All lines enter a washdown robot through one removable plate, which carries three bought fittings: a power socket M36 with a nut 41 mm across flats, a signal socket M16 with a 19 mm nut, and an air union M12 with a 14 mm nut. It lies in a recess of 188 × 83 mm over a port of 152 × 50 mm with 8 mm corners, both on one centre, and the nuts sit inside the port. It presses on a soft seal all round, bears 20 N m while the large nut is tightened, and is needed 200 times a year.

The plate is flat, so I laser-cut it from 3 mm 5052 sheet and anodise it against the wash. At 184 × 79 mm it leaves 2 mm all round in the recess.

The nuts decide the layout. The power nut measures 47.3 mm over its corners in a port 50 high, so its hole must lie on the port's middle line, at (34, 0); 1.3 mm remains above and below at any angle. The signal hole at (−2, −11) and the air hole at (66, −14) keep their nuts about 3 mm from the large one, corner to corner. The large nut is tightened first, while its spanner has room.

At least 10.5 mm of sheet remains between the holes. Eight M5 clearance holes outside the port spread the pressure on the seal.

CAD program (CadQuery, mm):

```python
"""Panel."""

import cadquery as cq

PANEL_W = 184
PANEL_H = 79
PANEL_T = 3
PANEL_CORNER = 6
PANEL_SCREWS = [(b, z) for b in (-85, 85) for z in (-20, 20)] + [(b, z) for b in (-32, 32) for z in (-33, 33)]
POWER_AT, SIGNAL_AT, AIR_IN_AT = (34, 0), (-2, -11), (66, -14)
POWER_M, SIGNAL_M, AIR_M = 36, 16, 12  # the power socket has the bayonet of a VG 95234 shell 20, 34 across, and the MIL-DTL-5015 insert 20-27
CLEARANCE = {2.5: 2.9, 3: 3.4, 4: 4.5, 5: 5.5, 6: 6.6, 8: 9, 10: 11}


def holes(body, points, d):
    """Plain holes that go through the panel."""
    tools = cq.Workplane("XY").pushPoints(points).circle(d / 2).extrude(PANEL_T)
    return body.cut(tools)


panel = (
    cq.Workplane("XY")
    .rect(PANEL_W, PANEL_H)
    .extrude(PANEL_T)
    .edges("|Z")
    .fillet(PANEL_CORNER)
)
panel = holes(panel, PANEL_SCREWS, CLEARANCE[5])
for at, size in ((POWER_AT, POWER_M), (SIGNAL_AT, SIGNAL_M), (AIR_IN_AT, AIR_M)):
    panel = holes(panel, [at], size + 0.4)

result = panel
```
